- Wanted: a liner that keeps cables off the fast rotor in a hollow joint drive. It turns with the slow output.
- Datum: a ledge in the output's bore (mm). In front of it the bore is 16 across and free for 6.5; the ledge's own hole is 12.
- Behind the ledge, a lip seal for an 11 mm shaft sits at 2 to 6. It turns with the rotor, at up to 1,000 rpm.
- The rotor's bore is 12, from 6.3 to 30.
- An encoder ring, bore 11, is bonded on at 30.4 to 31.9, and nothing may stick out beyond it.
- Inside run two 3 mm cables or one of 4 mm. In one position a soft rubber sleeve, 9.3 across, is pushed into the back end.
- Grease in front of the seal, dry behind.
- 200 a year.

The tube is squeezed between cables and rotor. Its outside is set by the seal and encoder ring at 10.96 mm, which leaves 0.5 mm to the rotor's bore. Inside I want 9 mm, for two cables side by side and for a light press on the rubber sleeve. That leaves a wall of just under 1 mm.

The seal rubs at π × 11 × 1,000 / 60 = 580 mm/s, so the surface must be steel. I turn it from C45 bar. Turning leaves a fine spiral that would pump grease past the lip, so the seal's track, 2 to 6 mm behind the ledge, is then plunge-ground to Ra 0.2 to 0.8 µm.

The front end is a head 15.96 mm across and 6 mm long. It drops into the output's bore, rests on the ledge and is bonded there. The ledge sets the depth, so the encoder ring at the other end lands in its place without adjustment. The total length is 37.9 mm. The bore's edges are chamfered at both ends, 0.5 and 0.3 mm, to spare the cables.

A sharp outer edge at the back end can cut the seal's lip, which must slide on over it because the head bars the front. So this edge has a chamfer of 0.4 mm, which leaves 0.28 mm of flat end face and 1.1 mm of the encoder ring's seat. The thin wall has no room for a full lead-in, so the seal also goes on over a smooth tapered cap set on the tube's end.

CAD program (build123d, mm):

```python
"""Cable tube."""

import math
from functools import cache
from build123d import *

def corners_cut(points):
    """The corners (r, z) of a half section; a third number is a chamfer."""
    out = []
    for before, (r, z, *cut), after in zip([points[-1], *points], points, [*points[1:], points[0]]):
        for other in (before, after) if cut else ():
            run = math.dist(other[:2], (r, z))
            out.append((r + (other[0] - r) * cut[0] / run, z + (other[1] - z) * cut[0] / run))
        out += [] if cut else [(r, z)]
    return out


def half_section(points):
    with BuildSketch(Plane.XZ) as sketch:
        Polygon(*corners_cut(points), align=None)
    return sketch.sketch


cable_tube_section = [(4.5, -7, 0.5), (7.98, -7), (7.98, -13, 0.4), (5.48, -13), (5.48, -44.9, 0.4), (4.5, -44.9, 0.3)]  # the chamfer of 0.4 at the back end spares the seal's lip


@cache
def make_cable_tube():
    """Turns with the output: shields the cables from the rotor, bears the inner lip seal and carries the output's encoder ring. z points to the front, and the ledge is at z = -13."""
    with BuildPart() as p:
        revolve(half_section(cable_tube_section), Axis.Z)
    return p.part


result = make_cable_tube()
```
